The nose camera of a racing quadcopter is held from both sides; this is the left-hand holder. Coordinates are from the craft's centre at floor level: x to the tail, y to the right, z up.

The camera's flat side lies at y = -10.55. It has an M2 thread at x = -39.3, z = 34.4, about which it tilts, and a second one 5.5 mm from that, straight below when the camera is level. Tilt must be adjustable from 5 to 45 degrees up and then stay set.

The only support is a round post, 5 mm across, at (-24, -20.5), from z = 13, the top of the clamp plate, to 48. A deck is screwed down on its top and must seat on the post. The part goes on from above before that.

A 132 mm propeller turns about (-84.4, -72.1), level with the camera. Nothing may touch it. The camera weighs 8 g, but gates get hit nose first. 300 a year.

The propeller leaves a narrow, curved space between post and camera, so the holder is shaped to it and printed in PA12 powder. At 300 a year a mould isn't worth having, and nylon takes knocks. The nose is rounded in and stays 3.2 mm clear of the disc.

The inner face lies flat against the camera. A round hole takes the pivot screw. The second screw runs in a curved slot of 5.5 mm radius, whose ends stop the tilt at 0 and 50 degrees. Both are counterbored, leaving 2.2 mm of nylon under the heads, and tightening the screws holds the angle by friction.

A 10 mm sleeve goes over the post. Its 5.4 mm bore is loose enough for printing tolerances. Three crush ribs near each end reach in to a 4.7 mm circle and do the gripping, and the foot has a lead-in. They bite 0.15 mm each. A bore in PA12 powder can come out 0.2 mm wide: at 4.9 mm each rib still has 0.05 mm of bite, while ribs drawn to 4.92 mm would open to 5.12 mm, miss the post and leave the holder loose. The sleeve is 34.7 mm long, 0.3 mm less than the post, so the deck seats on metal.

CAD program (CadQuery, mm):

```python
"""Left cheek."""

import math
import cadquery as cq

FRONT_REACH, FRONT_ANGLE = 111, 40.5  # centre to motor axis, and the arm's angle to the centre line
REAR_REACH, REAR_ANGLE = 119, 45
ARM_T, PLATE_T = 6, 2
POST_RADIUS = 31.5
POST_H = 35
GRIP_PAD_T = 3
Z_BOTTOM = GRIP_PAD_T
Z_ARM = Z_BOTTOM + PLATE_T
Z_CLAMP = Z_ARM + ARM_T
Z_POST = Z_CLAMP + PLATE_T
CAMERA_W = 21.1
PIVOT, SLOT_RADIUS = (-39.3, 34.4), 5.5
TILT_MIN = 0
TILT_MAX = 50
M2_CLEAR = 2.3
M2_BORE = 4.3
M2_BORE_DEPTH = 1.9
CHEEK_T, SLEEVE_D, CHEEK_BORE = 4.1, 10, 5.4
SLEEVE_H = POST_H - 0.3  # the deck always seats on the posts
# The ribs still bite the 5 mm post when the bore is printed 0.2 wide
CRUSH_BORE, CRUSH_RIB_D, CRUSH_RIB_L, CRUSH_RIBS, SLEEVE_LEAD_IN = 4.7, 1.2, 4, 3, 0.8
CHEEK_ROWS = [(-48.8, 12.8, 26.9, 32.9, 1, 0.6), (-47.4, 13.6, 24.4, 35.4, 1.2, 0.6), (-45, 14.6, 22.4, 37.4, 1.4, 0.6), (-41.5, 14.7, 21.2, 38.6, 1.4, 0.6),
              (-37.5, 15, 20.6, 39, 1.4, 0.6), (-34, 16.9, 19, 39.8, 1.6, 0.8), (-31, 20.2, 16, 42, 2, 2), (-28.5, 23.1, 12.6, 46, 2, 4),
              (-26, 24.8, 11.4, 47.2, 2, 4.6), (-23, 24.6, 11.4, 44.4, 2, 3.6), (-20.2, 22, 11.4, 37.4, 2, 2)]


def polar(r, angle):
    return r * math.cos(math.radians(angle)), r * math.sin(math.radians(angle))


ARMS = [(FRONT_REACH, 180 + FRONT_ANGLE), (FRONT_REACH, 180 - FRONT_ANGLE), (REAR_REACH, REAR_ANGLE), (REAR_REACH, -REAR_ANGLE)]
POSTS = [polar(POST_RADIUS, a) for _, a in ARMS]
CAMERA_SCREW_Y = CAMERA_W / 2 + CHEEK_T - M2_BORE_DEPTH


def turned(corners):
    """A solid about z from corners (r, z)."""
    return cq.Workplane("XZ").polyline(corners).close().revolve(360, (0, 0, 0), (0, 1, 0))


def cheek_row(x, y, low, high, r, lean):
    """The cheek's outline at x, from the rounded top inner corner round to it again."""
    inner = CAMERA_W / 2
    slope = math.atan(1.6)
    trim = r / 2 * math.tan(slope / 2)  # from the top inner corner to the ends of its rounding
    return (
        cq.Workplane("YZ", origin=(x, 0, 0))
        .moveTo(inner + lean - trim * math.cos(slope), high - trim * math.sin(slope))
        .lineTo(inner - 1, high - 1.6 * (lean + 1))
        .lineTo(inner - 1, low)
        .lineTo(y - r, low)
        .tangentArcPoint((y, low + r), relative=False)
        .lineTo(y, high - r)
        .tangentArcPoint((y - r, high), relative=False)
        .lineTo(inner + lean + trim, high)
        .tangentArcPoint((inner + lean - trim * math.cos(slope), high - trim * math.sin(slope)), relative=False)
        .close()
        .val()
    )


def cheek_slot(hole, start):
    """The camera screws' holes: the pivot, and the lower screw's way about it.

    The play beside the screw is taken off the ends, which are the stops.
    """
    play = math.degrees((M2_CLEAR - 2) / 2 / SLOT_RADIUS)
    first, last = -90 - TILT_MAX + play, -90 - TILT_MIN - play
    middle = (first + last) / 2

    def at(r, angle):
        dx, dz = polar(r, angle)
        return PIVOT[0] + dx, PIVOT[1] + dz

    near, far = SLOT_RADIUS - hole / 2, SLOT_RADIUS + hole / 2
    return (
        cq.Workplane("XZ")
        .workplane(offset=-start)
        .moveTo(*at(near, first))
        .threePointArc(at(near, middle), at(near, last))
        .tangentArcPoint(at(far, last), relative=False)
        .threePointArc(at(far, middle), at(far, first))
        .tangentArcPoint(at(near, first), relative=False)
        .close()
        .moveTo(*PIVOT)
        .circle(hole / 2)
        .extrude(-2 * CHEEK_T)
    )


def sleeve_bore():
    """The room for the post, with a lead-in at the foot and ramps on the crush ribs."""
    r, rib, c = CHEEK_BORE / 2, CRUSH_RIB_D / 2, SLEEVE_LEAD_IN
    bore = turned([(0, 0), (r + c, 0), (r, c), (r, SLEEVE_H), (0, SLEEVE_H)])
    crush_rib = turned([(0, 0), (rib, c), (rib, CRUSH_RIB_L), (0, CRUSH_RIB_L + c)]).val()
    for z in (2 * c, SLEEVE_H - CRUSH_RIB_L - 2 * c):
        ribs = (
            cq.Workplane("XY", origin=(0, 0, z))
            .polarArray(r, 0, 360, CRUSH_RIBS)
            .eachpoint(lambda loc: crush_rib.moved(loc), True)
        )
        bore = bore.cut(ribs)
    return bore.union(cq.Workplane("XY").circle(CRUSH_BORE / 2).extrude(SLEEVE_H))


def make_right_cheek():
    """In the craft's coordinates."""
    inner, (px, py) = CAMERA_W / 2, POSTS[1]
    cheek = cq.Workplane(obj=cq.Solid.makeLoft([cheek_row(*row) for row in CHEEK_ROWS]))
    # flat against the camera and on the clamp plate
    room = (
        cq.Workplane("XY")
        .box(FRONT_REACH, POST_H, SLEEVE_H, centered=(True, False, False))
        .translate((0, inner, Z_POST))
    )
    sleeve = cq.Workplane("XY", origin=(px, py, Z_POST)).circle(SLEEVE_D / 2).extrude(SLEEVE_H)
    cheek = cheek.intersect(room).union(sleeve).cut(sleeve_bore().translate((px, py, Z_POST)))
    for hole, start in ((M2_CLEAR, inner - 1), (M2_BORE, CAMERA_SCREW_Y)):
        cheek = cheek.cut(cheek_slot(hole, start))
    return cheek


result = make_right_cheek().mirror("XZ")
```
